- Job: first gear of a small solar toy. It sits on the motor's shaft and turns a crown gear once for every 4.375 turns.
- Datum: the point where the motor's axis crosses the crown gear's axis at right angles.
- Motor: shaft 0.8 mm across, its tip 5.8 mm from the datum; the motor's face is at 10.2 mm.
- Crown gear: 35 teeth, module 0.4, 20° pressure angle, standing between 6.5 and 7.25 mm from its axis. Their tips come within 1.3 mm of the motor's axis, and the face they stand on lies at 2.25 mm.
- Room along the motor's axis: from 3 to 9.2 mm from the datum. There begins the wall that the motor's face rests on, which stands to within 1.6 mm of the axis.
- Duty: 12,000 rpm, 0.06 N mm at most, dry.
- A child pushes it on by hand; it must end up in the right place without measuring.
- 100,000 a year.

The ratio fixes 8 teeth, since 35 / 4.375 = 8. So few would be undercut, so I shift the profile outward by 0.14 mm. The tips then lie 2.1 mm from the axis, 0.15 clear of the crown's face.

It is moulded in acetal, which runs dry at this speed. The teeth are 3.9 mm long and reach from 5.0 to 8.9 mm from the datum, past both ends of the crown's teeth, 0.3 mm short of the wall and 1.3 mm short of the motor.

The bore is blind. Its 0.8 mm floor meets the shaft's tip, so pushing home sets the position. The bore itself is slightly larger than the shaft, and three narrow ribs, 0.7 mm across between them, crush and grip. A plain tight bore would need a closer tolerance and could split the 0.7 mm of wall under the teeth. The gate sits in the middle of the closed end, away from the teeth.

The part in build123d (millimetres):

```python
"""Motor pinion. The motor's shaft bottoms on its floor.
z runs along the motor's axis toward the motor, from the closed end at z = 0, which lies 5.0 mm from the datum."""

from math import acos, cos, degrees, pi, radians, sin, tan
from build123d import *

DRAFT, LEAST_DRAFT = 0.8, 0.6
GRIP = 0.04  # snug seats that are held some other way too, on the diameter
CRUSH, CRUSH_RIB = 0.2, 0.22  # press fits: how much too tight their ribs are on the diameter, and a rib's foot
PRESSURE_ANGLE, ADDENDUM, DEDENDUM = 20, 0.9, 1.2
BACKLASH = 0.12  # of a module, on each gear
MOTOR_PINION = (8, 0.4, 0.35, 0.9, 1.5, 0.4)
MOTOR_SHAFT_D = 0.8
PINION_LENGTH = 3.9
PINION_FLOOR = 0.8


def polar(r, angle, about=(0, 0)):
    return (about[0] + r * cos(radians(angle)), about[1] + r * sin(radians(angle)))


CUT = Mode.SUBTRACT


def polygon(points, plane=Plane.XY):
    return plane * Face(Wire.make_polygon([(*p, 0) for p in points]))


def turned(profile, at=(0, 0), mode=Mode.ADD, place=Location()):
    """A profile of (radius, z) revolved about z."""
    add(place * Pos(*at) * Solid.revolve(polygon(profile, Plane.XZ), 360, Axis.Z), mode=mode)


def seat(d, z0, z1, at=(0, 0), lead=0.3, draft=0, place=Location(), ease=45):
    """A bore from its chamfered mouth at z0 to z1, where it is d across; ease is the chamfer's angle to the axis."""
    mouth = d / 2 + abs(z1 - z0) * tan(radians(draft))
    turned([(0, z0), (mouth + lead, z0), (mouth, z0 + lead / tan(radians(ease)) * (1 if z1 > z0 else -1)), (d / 2, z1), (0, z1)], at, CUT, place)


def slot_seat(d, z0, z1, play, lead, place):
    """A drafted seat from its chamfered mouth at z0 up to z1, drawn out along x by play each way."""
    mouth = d / 2 + (z1 - z0) * tan(radians(LEAST_DRAFT))
    side = [(mouth + lead, z0), (mouth, z0 + lead), (d / 2, z1)]
    with BuildPart(mode=Mode.PRIVATE) as slot:
        prism([*side, *[(-y, z) for y, z in side[::-1]]], -play, play, draft=0, place=Plane.YZ.location)
        end = Solid.revolve(polygon([(0, z0), *side, (0, z1)], Plane.YZ), 180, Axis.Z)
        add([Rot(0, 0, turn) * Pos(-play, 0) * end for turn in (0, 180)])
    add(place * slot.part, mode=CUT)


def ribbed_seat(d, z0, z1, at=(0, 0), ribs=4, lead=0.2, crush=CRUSH, play=0, turn=0):
    """A press seat for a pin of diameter d, from its mouth at z0: the bore has draft, and only its narrow ribs are tight; they crush at about 10 N a millimetre, which leaves 15 to 24 MPa in the hubs.
    With play it is a slot, which lies at the angle turn."""
    way, bore, tip = (1 if z1 > z0 else -1), d / 2 + GRIP / 2, (d - crush) / 2
    if play:
        slot_seat(2 * bore, z0, z1, play, lead, Pos(*at) * Rot(0, 0, turn))
    else:
        seat(2 * bore, z0, z1, at, lead, LEAST_DRAFT)
    section = lambda z, r: Wire.make_polygon([(bore + 0.06, -CRUSH_RIB / 2, z), (bore + 0.06, CRUSH_RIB / 2, z), (r, CRUSH_RIB / 8, z), (r, -CRUSH_RIB / 8, z)])
    ridge = Solid.make_loft([section(z0 + way * lead, bore + 0.05), section(z0 + way * (lead + 0.3), tip), section(z1, tip)], ruled=True)
    add([Pos(*at) * Rot(0, 0, turn + 360 * (k + 0.5) / ribs) * ridge for k in range(ribs)])


def inset(points, by):
    """The corners of a polygon whose sides have all moved inward."""
    turn = 1 if sum(a[0] * b[1] - b[0] * a[1] for a, b in zip(points, [*points[1:], points[0]])) > 0 else -1
    corners = []
    for a, b, c in zip([points[-1], *points[:-1]], points, [*points[1:], points[0]]):
        n, m = (Vector(p[1] - q[1], q[0] - p[0]).normalized() * turn for p, q in ((a, b), (b, c)))
        corners.append(tuple(Vector(*b) + (n + m) * (by / (1 + n.dot(m))))[:2])
    return corners


def prism(points, z0, z1, mode=Mode.ADD, draft=DRAFT, edge=0, place=Location()):
    """A polygon at z0 drawn to z1 with draft; edge chamfers that end."""
    way, lean = (1 if z1 > z0 else -1), (abs(z1 - z0) - edge) * tan(radians(draft))
    levels = [(z0, 0), (z1 - way * edge, lean), *([(z1, lean + edge)] if edge else [])]
    rings = [[Vector(*p, z) for p in inset(points, by)] for z, by in levels]
    sides = [(a[k - 1], a[k], b[k], b[k - 1]) for a, b in zip(rings, rings[1:]) for k in range(len(points))]
    add(place * Solid(Shell([Face(Wire.make_polygon(c)) for c in (rings[0], *sides, rings[-1])])).fix(), mode=mode)


def gear_outline(teeth, module, shift, addendum=ADDENDUM, dedendum=DEDENDUM, round_root=0, backlash=BACKLASH):
    """Involute teeth, the first on +x."""
    alpha, pitch_r = radians(PRESSURE_ANGLE), module * teeth / 2
    base, root, tip = pitch_r * cos(alpha), pitch_r + module * (shift - dedendum), pitch_r + module * (shift + addendum)

    def half(r):
        roll = acos(min(base / r, 1))
        return degrees((pi / 2 + 2 * shift * tan(alpha) - backlash) / teeth + tan(alpha) - alpha - tan(roll) + roll)

    low = root + module * round_root
    foot, edges = max(base, low), []
    for k in range(teeth):
        a, step = 360 * k / teeth, 360 / teeth
        up, down = ([polar(r, a + side * half(r)) for r in (foot, (foot + tip) / 2, tip)] for side in (-1, 1))
        edges += [Edge.make_three_point_arc(*up), Edge.make_line(up[2], down[2]), Edge.make_three_point_arc(*down[::-1])]
        gap = [polar(low, a + half(foot)), polar(low, a + step - half(foot))]
        edges.append(Edge.make_three_point_arc(gap[0], polar(root, a + step / 2), gap[1]) if round_root else Edge.make_line(*gap))
        if low < base:
            edges += [Edge.make_line(down[0], gap[0]), Edge.make_line(gap[1], polar(foot, a + step - half(foot)))]
    return Face(Wire(edges))


def teeth(gear, z0, z1, draft=0):
    """A spur gear from z0 to z1; with draft its teeth thin toward z1."""
    if draft:
        lean = abs(z1 - z0) * tan(radians(draft)) / gear[1]
        loft([Pos(0, 0, z0) * gear_outline(*gear), Pos(0, 0, z1) * gear_outline(*gear, ADDENDUM - lean, DEDENDUM + lean, backlash=BACKLASH + 2 * lean)], ruled=True)
    else:
        extrude(Pos(0, 0, z0) * gear_outline(*gear), z1 - z0, dir=(0, 0, 1))


with BuildPart() as pinion:
    teeth(MOTOR_PINION, 0, PINION_LENGTH)
    ribbed_seat(MOTOR_SHAFT_D, PINION_LENGTH, PINION_FLOOR, ribs=3, lead=0.15, crush=CRUSH / 2)

result = pinion.part
```
